A gear wheel that turns round a fixed tower in a servo. Heights are from the tower's foot.

- Tower: 7.0 across, with a bush in its top that ends at 6.4.
- Drive: 15-tooth pinion, module 0.3, shift +0.75, 9.0 away, toothed from 1.2 to 2.7; the ratio is 3.
- Output: a 9-tooth pinion of module 0.4, shift +0.5, on this wheel's own axis. It comes from above; its end, turned down to 4.0 across, reaches from 8.0 to 6.4.
- Torque at stall: 0.44 N·m.
- Below: another wheel, up to 1.2.
- Above: a wheel from 8.25 up, which comes within 1.62 of this axis.
- Beside: a 6.49 mm pinion, 9.0 away, from 3.0 up.
- Greased, 1,040 rpm; 10,000 a year.

The drive comes in at the tower's foot and has to leave above its top, so the wheel is a hat: teeth on the brim, pinion in the crown.

The brim has 45 teeth of module 0.3 and is 1.3 mm wide. It starts at 1.45, which leaves 0.25 mm to the wheel below and 0.25 mm to the pinion above. The hat is 6.55 mm high and ends 0.25 mm under the next wheel. Its 7.6 mm bore clears the tower by 0.3 mm all round. The outside is 9.2 mm, so the wall is 0.8 mm and passes the side pinion by more than 1 mm.

The crown is 1.5 mm thick, with a broached nine-pointed hole that grips the turned-down teeth, and a countersink on top to guide them in. I turn it from 16MnCr5 bar, hollow it from the brim and hob it. It is welded to its pinion while soft, then both are hardened as one.

CAD program (FreeCAD, mm):

```python
"""Second wheel. Origin on the brim's underside, 1.45 above the tower's foot; the crown is up."""

import math
import FreeCAD as App
import Part
from FreeCAD import Vector

LEAD_IN = 0.3
MESH_2 = (0.3, 15, 45, 0.75, -0.75)
MESH_3 = (0.4, 9, 36, 0.5, -0.5)
PRESSURE_ANGLE, TOPPING, BACKLASH = 20, 0.05, 0.01  # the tips are turned down by this share of a module; each tooth is thinned by the backlash
GEAR_GAP = 0.25
PRESS = 0.02
FIRST_W = 1
SECOND_W = 1.3
OUTPUT_W = 5
SECOND_STUB_D = 4
STAR_PLAY = 0.1
HAT_D, HAT_BORE, CROWN_T = 9.2, 7.6, 1.5
BUSH_PROUD = 0.2
FIRST_Z = BUSH_PROUD
SECOND_Z = FIRST_Z + FIRST_W + GEAR_GAP
OUTPUT_Z = SECOND_Z + SECOND_W + GEAR_GAP  # the 6.49 mm pinion beside the hat begins here
THIRD_Z = OUTPUT_Z + OUTPUT_W + GEAR_GAP
HAT_H = THIRD_Z - GEAR_GAP - SECOND_Z


def polar(radius, angle):
    return Vector(radius * math.cos(math.radians(angle)), radius * math.sin(math.radians(angle)), 0)


def pinion_of(mesh):
    """Module, teeth and shift."""
    return mesh[0], mesh[1], mesh[3]


def wheel_of(mesh):
    return mesh[0], mesh[2], mesh[4]


def tip_d(module, teeth, shift):
    return module * (teeth + 2 + 2 * shift - 2 * TOPPING)


def root_d(module, teeth, shift):
    return module * (teeth - 2.5 + 2 * shift)


def spline(points):
    curve = Part.BSplineCurve()
    curve.interpolate(points)
    return curve.toShape()


def gear_outline(module, teeth, shift, tip=None, root=None):
    """Involute teeth with round roots, the first one on +X."""
    tip_r, root_r = (tip or tip_d(module, teeth, shift)) / 2, (root or root_d(module, teeth, shift)) / 2
    alpha, pitch_r, step = math.radians(PRESSURE_ANGLE), module * teeth / 2, 360 / teeth
    base_r = pitch_r * math.cos(alpha)
    thickness = module * (math.pi / 2 + 2 * shift * math.tan(alpha)) - BACKLASH

    def half_angle(radius):
        roll = math.acos(min(base_r / radius, 1))
        return math.degrees(thickness / (2 * pitch_r) + math.tan(alpha) - alpha - math.tan(roll) + roll)

    foot_r = root_r + 0.3 * module
    radii = [foot_r + (tip_r - foot_r) * k / 4 for k in range(5)]
    rising, falling = [polar(r, -half_angle(r)) for r in radii], [polar(r, half_angle(r)) for r in reversed(radii)]
    tooth = [
        spline(rising),
        Part.Arc(rising[-1], Vector(tip_r, 0, 0), falling[0]).toShape(),
        spline(falling),
        Part.Arc(falling[-1], polar(root_r, step / 2), polar(foot_r, step - half_angle(foot_r))).toShape(),
    ]
    edges = [edge.rotated(Vector(0, 0, 0), Vector(0, 0, 1), k * step) for k in range(teeth) for edge in tooth]
    return Part.Face(Part.Wire(edges))


def star_hole(mesh, stub_d):
    """The broached hole that grips the stub teeth of this mesh's pinion."""
    return gear_outline(*pinion_of(mesh), tip=stub_d - PRESS, root=root_d(*pinion_of(mesh)) + STAR_PLAY)


def star_mouth(mesh, stub_d):
    """The countersink that leads a stub into its star hole, as a body to cut with: mouth at the origin, toward -Z."""
    inner = root_d(*pinion_of(mesh)) / 2
    outer = stub_d / 2 + STAR_PLAY / 2
    return Part.makeCone(inner, outer, outer - inner, Vector(0, 0, inner - outer))


# shaped like a hat, to stand over the tower
hat = Part.makeCylinder(HAT_D / 2, HAT_H)
hat = hat.makeChamfer(LEAD_IN, [e for e in hat.Edges if e.CenterOfMass.z > HAT_H - 0.01])
wheel = gear_outline(*wheel_of(MESH_2)).extrude(Vector(0, 0, SECOND_W))
wheel = wheel.fuse(hat).removeSplitter()
wheel = wheel.cut(Part.makeCylinder(HAT_BORE / 2, HAT_H - CROWN_T))
wheel = wheel.cut(star_hole(MESH_3, SECOND_STUB_D).extrude(Vector(0, 0, HAT_H)))
wheel = wheel.cut(star_mouth(MESH_3, SECOND_STUB_D).translated(Vector(0, 0, HAT_H)))

result = wheel
Part.show(result)
```
